- Inside a robot's pedestal, this part holds the lower end of a cable harness on the robot's vertical turning axis. Above it, the harness twists 185° each way.
- Datum: the turning axis and the underside of the pedestal's 30 mm steel top plate, to which the part is fixed for good.
- The plate's cable opening starts 50 mm from the axis. The part must stand behind that edge.
- A bought clamp holds the harness 530 mm below the plate. Its foot is 72 x 28 mm, its two M6 screws are 54 mm apart, and its bore lies 56 mm above its foot.
- An earth lug with an M6 screw sits about 100 mm above the clamp, on a serrated washer that cuts through paint.
- Allow a 200 N pull on the harness in any direction.
- Corrosive dust; 300 a year.

The part only has to bring one flat face to 56 mm from the axis, 530 mm below the plate. A straight bar of S235 does that: 76 x 550 mm, cut from 12 mm plate because 76 is no stock width of flat bar, welded to the pedestal's top plate by its upper end and painted with the pedestal. A folded bracket would add a bend and gain nothing.

The width of 76 covers the clamp's 72 mm foot, and the length leaves 6 mm below it. The bar's faces lie 56 and 68 mm from the axis, so the whole bar stands behind the opening's edge.

A 200 N pull square to the bar gives 200 x 530 = 106 N m, or 58 MPa at the weld, and the end moves about 4 mm. The harness tolerates that.

The 12 mm thickness also gives room for two diameters of M6 thread. The clamp's 65 mm screws pass through 57 mm of clamp and hold in the next 8 mm, 1.3 diameters, which is enough in steel, so no nuts have to be held behind the bar. All three holes are tapped through from the same face.

The model, in CadQuery:

```python
"""Cable hanger.

y = 0 is the upper end, on the plate's underside, and y runs down.
z = 0 is the back face, 68 from the turning axis, and z points towards that axis.
"""

import cadquery as cq

PED_WALL = 12
MAIN_CLAMP_HALF = 27
HANGER_W, HANGER_L, HANGER_CLAMP = 76, 550, 530  # width, length, and how far the clamp's middle lies below the plate
HANGER_EARTH = (26, 430)
THREAD = 6

clamp_threads = [(MAIN_CLAMP_HALF, HANGER_CLAMP), (-MAIN_CLAMP_HALF, HANGER_CLAMP)]

hanger = (
    cq.Workplane("XY")
    .box(HANGER_W, HANGER_L, PED_WALL, centered=(True, False, False))
    .faces(">Z")
    .workplane(origin=(0, 0, 0))
    .pushPoints([*clamp_threads, HANGER_EARTH])
    .hole(THREAD)
)

result = hanger
```
